Between a toy robot's elbow and wrist sits a box closed by a lid on its inner side; this brief is for the box, 200,000 a year. From the elbow's centre, with x outward and z up, the upper arm ends in a barrel 13.4 mm across from x −6.8 to 6.8, with a 5.2 mm hole from the outer end and a 7.4 × 2.2 mm counterbore there for a 5 × 1.5 mm friction ring; the lid fills x −10 to −7.8 and brings two tubes with 5.2 mm sockets, 1.2 mm deep, and 2.3 mm screws, one on the elbow axis ending at x −0.2, one at z −22.5 ending at x −2.0, and a tongue 12.8 mm wide that closes the wrist. The hand's peg turns at z −34.2 to −30 with 10.0 mm journals, an 8 × 1.5 mm ring and a 12 mm flange above; the elbow bends 90° each way, and the arm may be pulled with 70 N.

The lid's opening lets the hand's flanged peg, the ring and the barrel drop in from one side, so the box is a plain ABS moulding that opens along x. Its walls are 2.0 mm, thinned to a 1.0 mm rim where the lid lies inside.

At the elbow a round cheek stands outside the barrel. A 5 mm pin runs from it through the ring into the barrel, where it enters the lid's tube and a screw ties both cheeks together. If the pin alone took the 70 N, its shear would be 70 / 17 = 4 MPa. Bending counts for more: the barrel's 5.2 mm hole bears on the pin from x 0 to 4.6, on average 4.6 mm from the cheek's face at x 6.9, which makes 70 × 4.6 / 12.1 = 27 MPa at the root. ABS yields at about 40 MPa, so the pin holds even without the lid's help.

The body is 23.6 mm wide but narrows above z −13.5 to 9.2 mm near the elbow, which leaves the upper arm room at 90°.

At the wrist a block thickens the end wall to 4.2 mm. Its 10.4 mm bore squeezes the ring to 1.2 mm. The bore opens slightly at the split, so the edges can't pinch the rubber. A 5 mm boss at z −22.5 takes the second screw.

The part in build123d (millimetres):

```python
"""Forearm."""

from math import radians, tan
from build123d import *

WALL = 2.0
FINE_DRAFT = 0.6
CORNER_R = 0.8
PILOT_D = 1.8
BOSS_D = 5.0
TUBE_D = 7.0
SPIGOT = 1.2
SQUEEZED = 1.2
BORE_L = 4.2
WRIST_RING = 8.0
ELBOW_RING = 5.0
BORE_FLARE = 0.25  # a split bore opens so much at its edges, which then cannot pinch the ring
ELBOW_D, ELBOW_X, ELBOW_DISH, BARREL_X = 13.4, 13.8, 6.0, 6.8
ELBOW_SPLIT = -0.2  # where the lid's tube meets the forearm's pin, inside the barrel
FORE_L, FORE_W, FORE_T, FORE_KNEE, FORE_NECK, FORE_SCREW = 34.2, 23.6, 20.0, 13.5, 4.6, 22.5
LID_RIM, LID_T, LID_TONGUE, FORE_SPLIT = 1.0, 2.2, 12.8, -2.0


def lean(length, draft=FINE_DRAFT):
    """How far a drafted face moves over that length."""
    return abs(length) * tan(radians(draft))


def cone(start, end, d0, d1=None):
    """A round body from one point to another; a cylinder if it has one diameter."""
    way = Vector(end) - Vector(start)
    plane = Plane(start, z_dir=way)
    return Solid.make_cylinder(d0 / 2, way.length, plane) if d1 in (None, d0) else Solid.make_cone(d0 / 2, d1 / 2, way.length, plane)


def spot(axis, u, v, w):
    """The point at w along an axis; u and v are the other two coordinates, in the order x, y, z."""
    return Vector({"x": (w, u, v), "y": (u, w, v), "z": (u, v, w)}[axis])


def post(axis, at, w0, w1, d, draft=FINE_DRAFT):
    """A drafted boss or hole along an axis: d across at w0, and wider toward w1 (narrower with a negative draft)."""
    return cone(spot(axis, *at, w0), spot(axis, *at, w1), d, d + 2 * lean(w1 - w0, draft))


def outline(points):
    return Wire.make_polygon([Vector(p) for p in points])


def grown(points, by):
    """A polygon with each side moved outward."""
    turn = 1 if sum(a[0] * b[1] - a[1] * b[0] for a, b in zip(points, [*points[1:], points[0]])) > 0 else -1
    out = []
    for before, p, after in zip([points[-1], *points], points, [*points[1:], points[0]]):
        m, n = (Vector(b[1] - a[1], a[0] - b[0]).normalized() * turn for a, b in ((before, p), (p, after)))
        move = (m + n) * (by / (1 + m.dot(n)))
        out.append((p[0] + move.X, p[1] + move.Y))
    return out


def flat(axis, points, w, r=0.0):
    """A polygon across an axis, its corners rounded."""
    face = Face(outline([spot(axis, u, v, w) for u, v in points]))
    return face.fillet_2d(r, face.vertices()) if r else face


def prism(axis, points, w0, w1, draft=FINE_DRAFT, r=0.0):
    """A drafted rib or pocket along an axis: the polygon at w0, wider toward w1 (narrower with a negative draft)."""
    if not draft:
        return Solid.extrude(flat(axis, points, w0, r), spot(axis, 0, 0, w1 - w0))
    return Solid.make_loft([flat(axis, points, w0, r).outer_wire(), flat(axis, grown(points, lean(w1 - w0, draft)), w1, r).outer_wire()], True)


def span(u0, u1, v0, v1):
    return [(u0, v0), (u1, v0), (u1, v1), (u0, v1)]


def rect(u, v, w, h):
    return span(u - w / 2, u + w / 2, v - h / 2, v + h / 2)


def symmetric(half):
    return [*half, *((-u, v) for u, v in half[::-1])]


def turned(axis, profile, at=(0, 0)):
    """A solid of revolution from (radius, height) points; a third number rounds that corner."""
    corners = [(spot(axis, at[0], at[1] + r, w), rounding) for r, w, *rounding in profile]
    section = Face(outline([p for p, _ in corners]))
    for p, rounding in corners:
        if rounding:
            section = section.fillet_2d(rounding[0], section.vertices().sort_by_distance(p)[:1])
    return Solid.revolve(section, 360, Axis(spot(axis, *at, 0), spot(axis, 0, 0, 1)))


def less(a, *others):
    return Compound(a.cut(*others).solids())


def inside_corners(part, where=lambda p: True):
    """The edges at which two faces meet in a sharp inside corner; where picks them by their middles."""
    normals, found = {}, []
    for face in part.faces():
        for edge in (e for e in face.edges() if where(e @ 0.5)):
            normal = face.normal_at(edge @ 0.5)
            if edge in normals and normal.get_angle(normals[edge]) > 30 and normals[edge].cross(normal).dot(edge % 0.5) > 0:
                found.append(edge)
            normals[edge] = normal
    return found


def pilot(axis, at, mouth, way, depth, d=PILOT_D):
    """The cored hole for a thread-forming screw, with its lead-in."""
    return turned(axis, [(0, mouth - way), (d / 2 + 0.3, mouth - way), (d / 2 + 0.3, mouth), (d / 2, mouth + way * 0.4), (d / 2 - lean(depth), mouth + way * depth), (0, mouth + way * depth)], at)


def bore_r(ring):
    """Radius of the bore that squeezes an O-ring on its peg."""
    return ring / 2 + SQUEEZED


def flared(ring):
    """The mouth of a split bore: (across, depth from the split) on both sides of it."""
    r = bore_r(ring)
    return symmetric([(r - 0.75, -3), (r + BORE_FLARE, 0), (r - 0.75, 3)])


def forearm_outline(inset=0.0):
    """(y, z) from the elbow."""
    return grown(symmetric([(FORE_W / 2, -FORE_L), (FORE_W / 2, -FORE_KNEE), (FORE_NECK, -FORE_NECK)]), -inset)


def elbow_lug(s):
    """The round cheek on that side of the barrel. The forearm's has a pin and the lid's a tube, and a screw through both ties the cheeks together."""
    r, face, dish = ELBOW_D / 2, BARREL_X + 0.1, ELBOW_DISH / 2
    root, tip, end = (ELBOW_RING / 2, BOSS_D / 2 - 0.09, ELBOW_SPLIT - SPIGOT) if s > 0 else (TUBE_D / 2 + 0.07, TUBE_D / 2, -ELBOW_SPLIT)
    lead = 0.3 if s > 0 else 0.1
    profile = [(0, ELBOW_X - 4.6), (dish - 0.1, ELBOW_X - 4.6), (dish, ELBOW_X, 0.5), (r - 0.12, ELBOW_X, 1.9), (r, face), (root, face), (tip, end + 0.4), (tip - lead, end), (0, end)]
    return turned("x", [(radius, s * x, *rounding) for radius, x, *rounding in profile])


def forearm_room(inset):
    t = FORE_T / 2
    return less(prism("x", forearm_outline(inset), -t - 0.5, t - inset, -FINE_DRAFT), post("x", (0, 0), -t - 1, t, ELBOW_D + 0.4 + 2 * inset))


def wrist_slot(play):
    """The gap in the forearm's end that the lid's tongue fills."""
    return prism("x", rect(0, -FORE_L + BORE_L / 2, LID_TONGUE + 2 * play, BORE_L + 2), 0, -FORE_T / 2 - 1)


def wrist_bore():
    low, high = -FORE_L - 1, BORE_L + 1 - FORE_L
    return cone((0, 0, low), (0, 0, high), 2 * bore_r(WRIST_RING)).fuse(prism("z", [(x, y) for y, x in flared(WRIST_RING)], low, high, 0))


t = FORE_T / 2
with BuildPart() as box:
    add(prism("x", forearm_outline(), -t, t, -FINE_DRAFT, 1.0))
    fillet(box.faces().sort_by(Axis.X)[-1].edges(), 0.7)
    add(less(prism("x", forearm_outline(1.5), t - 0.3, t + 1, 0), prism("x", forearm_outline(2.1), t - 1, t + 2, 0), post("x", (0, 0), 0, t + 2, ELBOW_D + 1.5, 0)), mode=Mode.SUBTRACT)
    add(forearm_room(WALL), mode=Mode.SUBTRACT)
    add(prism("x", span(-7.8, 7.8, 1 - FORE_L, BORE_L - FORE_L), 0, t - 1))
    fillet(inside_corners(box.part, lambda p: p.X < t - 1), CORNER_R)
    add(prism("x", forearm_outline(LID_RIM), LID_T - t, -t - 1), mode=Mode.SUBTRACT)
    add([post("x", (0, 0), BARREL_X + 0.1, -t - 1, ELBOW_D + 0.3), wrist_slot(0.1), wrist_bore()], mode=Mode.SUBTRACT)
    add([elbow_lug(1), post("x", (0, -FORE_SCREW), FORE_SPLIT - SPIGOT, t - 1, BOSS_D)])
    add([pilot("x", (0, -FORE_SCREW), FORE_SPLIT - SPIGOT, 1, 9), pilot("x", (0, 0), ELBOW_SPLIT - SPIGOT, 1, 8.2)], mode=Mode.SUBTRACT)

result = box.part
```
